Radio masts stand on the back of an underwater vehicle and need a smooth cover that signals pass through. Lengths run from the cover's middle, heights from the hull's axis; the hull's radius is 232.5 mm.

Under the cover, the hull's plastic skin is open from 255 mm forward to 290 mm aft, 112 mm wide. The antennas are 64 mm in diameter and 283 mm high at 115 mm forward, 24 mm and 315 mm at 5 mm forward, and 64 mm and 287 mm at 90 mm aft. A strobe light, 24 mm in diameter and 287 mm high, stands 265 mm aft and must shine out past the cover. A lifting eye stands 410 mm forward and a key switch 445 mm aft. The vehicle runs at up to 6 knots, dives to 300 m, and the space inside floods. The hull skin may shift about 2 mm against the strobe light as it warms. One per vehicle, 12 a year.

Because the sea fills it, the cover carries no depth pressure, only the flow, and a thin shell is enough. ASA sheet lets radio through and bonds to the skin. At twelve a year, forming it hot over a simple mould is cheap. The wall is 3 mm.

The shape is part of an ellipsoid, with half axes of 355, 136 and 149 mm, centred 180 mm above the hull's axis. It rises 96.5 mm above the hull and clears the tallest mast by about 11 mm. It has no undercut, so it lifts straight off the mould.

A narrow lip follows the hull's curve round its foot, seen from above 3 mm wide at the sides, 6 mm at the ends and barely 2 mm between them, and adds to the glued face. The strobe passes through a 29 mm hole and stands about 8 mm proud. The 2.5 mm round it takes up the skin's movement. A 4 mm hole at the very top lets the air out, which would otherwise hold the vehicle up as it dives.

The part in FreeCAD (millimetres):

```python
"""Dorsal fairing."""

import math
import FreeCAD as App
import Part
from FreeCAD import Vector

R = 232.5
FAIRING_X, FAIRING_Z, FAIRING_SIZE, FAIRING_WALL = 1045, 180, (355, 136, 149), 3
FAIRING_LIP = (338, 139)  # the formed shell keeps a narrow lip
STROBE_X = 1310
STROBE_D = 24
STUD_PLAY = 2.5
AIR_VENT = 4


def cylinder_x(radius, half_length):
    """A cylinder about the hull's axis, with its seam underneath."""
    return Part.makeCylinder(radius, 2 * half_length, Vector(half_length, 0, 0), Vector(-1, 0, 0))


def fairing_body(inset):
    """The dorsal fairing's ellipsoid, about the hull's axis under its middle."""
    a, b, c = (size - inset for size in FAIRING_SIZE)
    ellipse = Part.Ellipse(Vector(a, 0, 0), Vector(0, 0, -c), Vector(0, 0, 0))
    arc = ellipse.toShape(0, math.pi)
    axis = Part.makeLine(Vector(-a, 0, 0), Vector(a, 0, 0))
    half = Part.Face(Part.Wire([arc, axis]))
    body = half.revolve(Vector(0, 0, 0), Vector(1, 0, 0), 360)
    squeeze = App.Matrix(1, 0, 0, 0,
                         0, b / c, 0, 0,
                         0, 0, 1, 0,
                         0, 0, 0, 1)
    return body.transformGeometry(squeeze).translated(Vector(0, 0, FAIRING_Z))


def fairing_lip():
    edge = Part.Ellipse(Vector(0, 0, 0), *FAIRING_LIP).toShape()
    return Part.Face(Part.Wire([edge]))


skin = cylinder_x(R + FAIRING_WALL, FAIRING_SIZE[0]).cut(cylinder_x(R - 1, 2 * FAIRING_SIZE[0]))
fairing = skin.common(fairing_lip().extrude(Vector(0, 0, 2 * R)))
fairing = fairing.fuse(fairing_body(0))
fairing = fairing.cut(fairing_body(FAIRING_WALL))
fairing = fairing.cut(cylinder_x(R, 2 * FAIRING_SIZE[0]))

strobe = Part.makeCylinder(STROBE_D / 2 + STUD_PLAY, 100, Vector(STROBE_X - FAIRING_X, 0, R))
fairing = fairing.cut(strobe)

vent_depth = FAIRING_WALL + 1
vent = Part.makeCylinder(AIR_VENT / 2, vent_depth + 3, Vector(0, 0, FAIRING_Z + FAIRING_SIZE[2] - vent_depth))
fairing = fairing.cut(vent)

result = fairing.removeSplitter()
Part.show(result)
```
